This is the beam under one strand of a pallet chain conveyor. Datum: the drive shaft's axis, y along the strand, z up.

The shaft's sprocket and chain reach 51 mm from the axis. The idler's reach as far from its own axis at y = 1,722, which can move 8 mm toward the shaft. The upper run slides on a guide in a holder 58 wide, whose base is at z = 27. The chain returns at z = -43; it is 15 high, and 45 wide over its connecting link, and it needs a sliding strip under it. Side plates carry the beam at the front up to y = 200, and others hold the idler from y = 1,560. A cross tube supports it from below at y = 966; behind that it hangs free.

Up to 5.9 kN rests on one strand, in equal parts at y = 895, 1,245 and 1,595. Conveyor rollers leave 120 mm of width, and the supports at their front ends, between which the beam passes, 104 mm. Dry hall, 90 a year.

A hollow section does two jobs here: it carries the upper run on its top and lets the chain return inside, where nobody can reach it. I take 60 x 100 x 3 tube in S235, sawn to length and drilled.

The inside is 54 wide, so a connecting link of 45 passes with more than 4 mm on each side. The 60 mm top carries the 58 mm holder. With its top at z = 27, its floor leaves 19 mm under the returning chain for the strip.

The worst bending is over the cross tube: 1.96 kN x (0.28 + 0.63) m = 1.8 kN m, or about 74 MPa. No hole lies at that section.

The tube runs from y = 80 to 1,660. That clears the chain by 29 mm at the sprocket and about 4 mm at the idler in its slackest place. Four M4 threads on top and two holes below all lie between y = 800 and 920, so the plastic guide and strip are held near their middle and can expand both ways.

The part in FreeCAD (millimetres):

```python
"""Rail. Along y, about the chain shaft."""

import FreeCAD as App
import Part
from FreeCAD import Vector

Y, Z = Vector(0, 1, 0), Vector(0, 0, 1)
CLEAR = {4: 4.5, 5: 5.5, 6: 6.6, 8: 9, 10: 11, 12: 13.5, 16: 17.5, 20: 22}
RAIL, RAIL_TOP, RAIL_Y = (60, 100, 3), 27, (80, 1660)
RAIL_BOTTOM = RAIL_TOP - RAIL[1]
GUIDE_SCREWS = (800, 840, 880, 920)
RETURN_SCREWS = (800, 880)


def rounded_bar(at, wide, high, corner, long):
    """A bar along y with rounded long edges, centred on the point at its start."""
    bar = Part.makeBox(wide, long, high, at - Vector(wide / 2, 0, high / 2))
    edges = [e for e in bar.Edges if e.BoundBox.YLength > long / 2]
    return bar.makeFillet(corner, edges)


def box_section(at, wide, high, wall, long, corner=None):
    """A hollow section: cold-formed to EN 10219, or hot-finished to EN 10210 with the corner given."""
    corner = corner or 2 * wall
    outer = rounded_bar(at, wide, high, corner, long)
    inner = rounded_bar(at, wide - 2 * wall, high - 2 * wall, corner - wall, long)
    return outer.cut(inner)


def drill(shape, d, points, way, deep):
    """Holes that go through; one of a thread's diameter is tapped."""
    return shape.cut([Part.makeCylinder(d / 2, deep, p, way) for p in points])


rail = box_section(Vector(0, RAIL_Y[0], RAIL_TOP - RAIL[1] / 2), *RAIL, RAIL_Y[1] - RAIL_Y[0])
rail = drill(rail, 4, [Vector(0, y, RAIL_TOP) for y in GUIDE_SCREWS], -Z, RAIL[2])
rail = drill(rail, CLEAR[6], [Vector(0, y, RAIL_BOTTOM) for y in RETURN_SCREWS], Z, RAIL[2])

result = rail
Part.show(result)
```
